To keep a gripper's two jaws centred, a small gear runs between their racks. The racks have module 0.5, a 20 degree pressure angle and a height of 4.3 mm, with pitch lines 5.5 mm to either side of a hardened 3 mm axle. The space along the axle is 3.4 mm. Each rack moves 37.5 mm, the two in opposite directions, over and over in greased but unsealed surroundings. Usually the gear only follows. When one finger meets the work first, it carries 78 N from one rack to the other, and the axle takes twice that. It is dropped in between racks that are already in place. Production takes 300 a year.

A pitch radius of 5.5 mm at module 0.5 gives 22 teeth. The face is 3.2 mm wide, which leaves 0.2 mm of play along the axle. Tooth root stress is 78/(3.2 x 0.5 x 0.33) = 148 MPa, modest for case-hardened 16MnCr5; the hard case is there for wear, since the same teeth work in every cycle.

Blanks are turned from bar, hobbed and hardened, and then bore and faces are ground to remove the distortion. The bore is 3.04 mm and runs straight on the axle: 156 N over about 3 x 2.9 mm is 18 MPa, so a bush isn't needed at this slow swing.

Teeth are thinned by 0.05 mm and the racks' gaps are as much wider, which gives 0.1 mm of backlash, so the jaws stay centred without binding. One face has a 0.4 mm lead-in on the tooth tips and 0.3 on the bore, to find racks and axle together as the gear drops in.

CAD program (CadQuery, mm):

```python
"""Pinion."""

import math
import cadquery as cq

LEAD = 0.3  # lead-in chamfers
MODULE, TEETH, PRESSURE_ANGLE, BACKLASH = 0.5, 22, 20, 0.05
PITCH_R, TOOTH_PITCH = MODULE * TEETH / 2, MODULE * math.pi
PINION_T = 3.2
PINION_LEAD = 0.4
PINION_BORE = 3.04

pressure = math.radians(PRESSURE_ANGLE)
base, root, tip = PITCH_R * math.cos(pressure), PITCH_R - 1.25 * MODULE, PITCH_R + MODULE
involute = lambda a: math.tan(a) - a
half = lambda r: (TOOTH_PITCH / 2 - BACKLASH) / 2 / PITCH_R + involute(pressure) - involute(math.acos(min(base / r, 1)))
polar = lambda r, a: (r * math.cos(a), r * math.sin(a))
flank = lambda r, side, turn: polar(r, turn + side * half(r))

step = 2 * math.pi / TEETH
profile = cq.Workplane("XY").moveTo(*flank(root, -1, 0))
for i in range(TEETH):
    turn = i * step
    profile = (
        profile.lineTo(*flank(base, -1, turn))
        .threePointArc(flank(PITCH_R, -1, turn), flank(tip, -1, turn))
        .threePointArc(polar(tip, turn), flank(tip, 1, turn))
        .threePointArc(flank(PITCH_R, 1, turn), flank(base, 1, turn))
        .lineTo(*flank(root, 1, turn))
        .threePointArc(polar(root, turn + step / 2), flank(root, -1, turn + step))
    )
pinion = profile.close().extrude(PINION_T)

# The teeth's lead-in between the racks
lead_in = (
    cq.Workplane("XZ")
    .polyline([
        (tip - PINION_LEAD, PINION_T),
        (tip + 1, PINION_T),
        (tip + 1, PINION_T - PINION_LEAD - 1),
    ])
    .close()
    .revolve(360, (0, 0, 0), (0, 1, 0))
)
pinion = pinion.cut(lead_in)
pinion = (
    pinion.faces(">Z")
    .workplane(origin=(0, 0, 0))
    .cskHole(PINION_BORE, PINION_BORE + 2 * LEAD, 90)
)

result = pinion
```
